Background: behind each drive wheel of a 1,000 kg warehouse robot, an upright chassis member links the middle of the steel floor to the rear casters. Motor cables have to get through it to a servo drive on its outer side. Coordinates: x forward from the robot's centre, z from the ground.

Requirements:
- Floor plate's top at z = 35; rear cross rib's front face at x = -260, up to z = 108.
- A rear caster at x = -395 pushes up with up to 2.8 kN, through the rib.
- A bridge sits against the outer face, with M8 screws from outside at (-70, 160) and (-90, 144).
- A splash wall joins the outer face at x = -108 to -100, up to z = 120.
- Four cables of 6 to 9 mm pass straight through at z = 100, x = -136, -154, -172 and -190, without chafing.
- Free room: x from -260 to -50, z up to 175.
- 600 a year.

This is a beam in bending with a hole in its web, so the hole's place matters most. I cut it by laser from 8 mm S355 plate and weld it along the floor and the rib.

One slot of 90 x 44, centred at x = -163 and z = 88, takes all four cables and a rubber edging. It lies near mid-height, where bending stress is lowest, and leaves 31 mm of steel below and about 25 above. The caster's 2.8 kN on a lever of 232 mm makes 650 N m there. The remaining section carries that at about 40 MPa, even without help from the floor, and shear across the slot adds some 30 at its ends. Round ends on the slot avoid sharp corners.

The top runs from 172 at the bridge down to 108, flush with the rib. The slot starts 10 mm behind the splash wall, which leaves room for the edging's lip. The M8 threads go through the plate and are cut after welding.

CAD program (build123d, mm):

```python
"""Rear beam, drawn lying flat: x is the robot's x, y is the height above the ground (the robot's z), and the plate's thickness runs along z."""

from build123d import *

FLOOR_Z, FLOOR_T = 30, 5
FLOOR_TOP = FLOOR_Z + FLOOR_T
RIB_X = 260
BEAM_T = 8
BEAM_X = 56
BEAM_TOP = 172
BRIDGE_BOLTS = [(70, 160), (90, 144)]  # driven from outside, past the wheel
CASTER_H = 102
CHANNEL_T = 6
CHANNEL_TOP = CASTER_H + CHANNEL_T
CABLE_WAY_AT, CABLE_WAY_L, CABLE_WAY_H = (-163, 88), 90, 44  # the motors' leads, through each rear beam to its servo drive


def punched(spots, d):
    """Round holes in the sketch in hand."""
    with Locations(*spots):
        Circle(d / 2, mode=Mode.SUBTRACT)


def near(shapes, *spots):
    """The vertices or edges that lie nearest to the given places."""
    return [min(shapes, key=lambda s: (s.center() - Vector(*p)).length) for p in spots]


def figure(*points):
    """A sketch through (x, y) corners; a third number rounds that corner."""
    with BuildSketch() as sketch:
        with BuildLine():
            Polyline(*[p[:2] for p in points], close=True)
        make_face()
        for x, y, r in (p for p in points if len(p) == 3):
            fillet(near(sketch.vertices(), (x, y)), r)
    return sketch.sketch


with BuildPart() as part:
    with BuildSketch():
        add(figure((-RIB_X, FLOOR_TOP), (-BEAM_X, FLOOR_TOP), (-BEAM_X, BEAM_TOP, 5), (-110, BEAM_TOP, 20), (-RIB_X, CHANNEL_TOP)))
        punched([(-x, z) for x, z in BRIDGE_BOLTS], 8)
        with Locations(CABLE_WAY_AT):
            SlotOverall(CABLE_WAY_L, CABLE_WAY_H, mode=Mode.SUBTRACT)
    extrude(amount=BEAM_T)

result = part.part
```
